Spray that gets into a drone's hollow arm must not run on into the hub, where the electronics are. This piece shuts the arm's inner end round its cable.

Datum: the arm's axis at the end face of its root.

- The root's bore is 35 mm square with R4.5 corners, flats level.
- The cable is 9 mm across and runs 7.75 mm below the axis. Its 20.8 × 10.5 mm plug is already fitted and can't come off.
- A screw 3 mm across comes down into the bore, centred 12 mm in from the end face.
- Another screw's head touches the end face from outside, so nothing may stand proud of it.
- It is pushed in by hand and must come out again for repairs.
- It meets water and crop chemicals but no pressure.
- 1,800 a year are needed.

Closed-cell foam seals by being squeezed and soaks up hardly any liquid. Laser cutting from sheet gives the whole shape without a tool.

The block is 36 mm square, 1 mm over the bore, and its hole is 8.5 mm on a 9 mm cable, so both fits are tight. The plug can't pass that hole, so a 0.5 mm slit runs from the hole to the top edge. The cable is laid in sideways, and the root's squeeze closes the slit. It opens upward because water lies at the bottom, where 6 mm of unbroken foam remains under the cable.

At 8 mm thick and flush with the end face, the bung stops 2.5 mm short of the screw that comes down into the bore.

The model, in CadQuery:

```python
"""Root bung. Closed-cell foam on the arm's cable, which shuts the root. The cable is laid in through a slit that the root squeezes shut; z runs along the arm, y is up."""

import cadquery as cq

ROOT, ROOT_CORNER = 38, 6
CLAMP_H = 23
BOARD_LIFT = 8
ARM_CABLE_D = 9
BOARD_T = 2
XT90_BODY = (24.6, 20.8, 10.5)
ROOT_WALL = 1.5
BUNG_T, BUNG_SQUEEZE, BUNG_SLIT = 8, 0.5, 0.5
BOARD_Z = -CLAMP_H + BOARD_LIFT
PLUG_Z = BOARD_Z + BOARD_T + XT90_BODY[2] / 2

size = ROOT - 2 * ROOT_WALL + 2 * BUNG_SQUEEZE
cable = cq.Workplane("XY", origin=(0, PLUG_Z, 0))
bung = (
    cq.Workplane("XY")
    .box(size, size, BUNG_T, centered=(True, True, False))
    .edges("|Z")
    .fillet(ROOT_CORNER - ROOT_WALL + BUNG_SQUEEZE)
    .cut(cable.circle((ARM_CABLE_D - BUNG_SQUEEZE) / 2).extrude(BUNG_T))
    .cut(cable.box(BUNG_SLIT, size, BUNG_T, centered=(True, False, False)))
)

result = bung
```
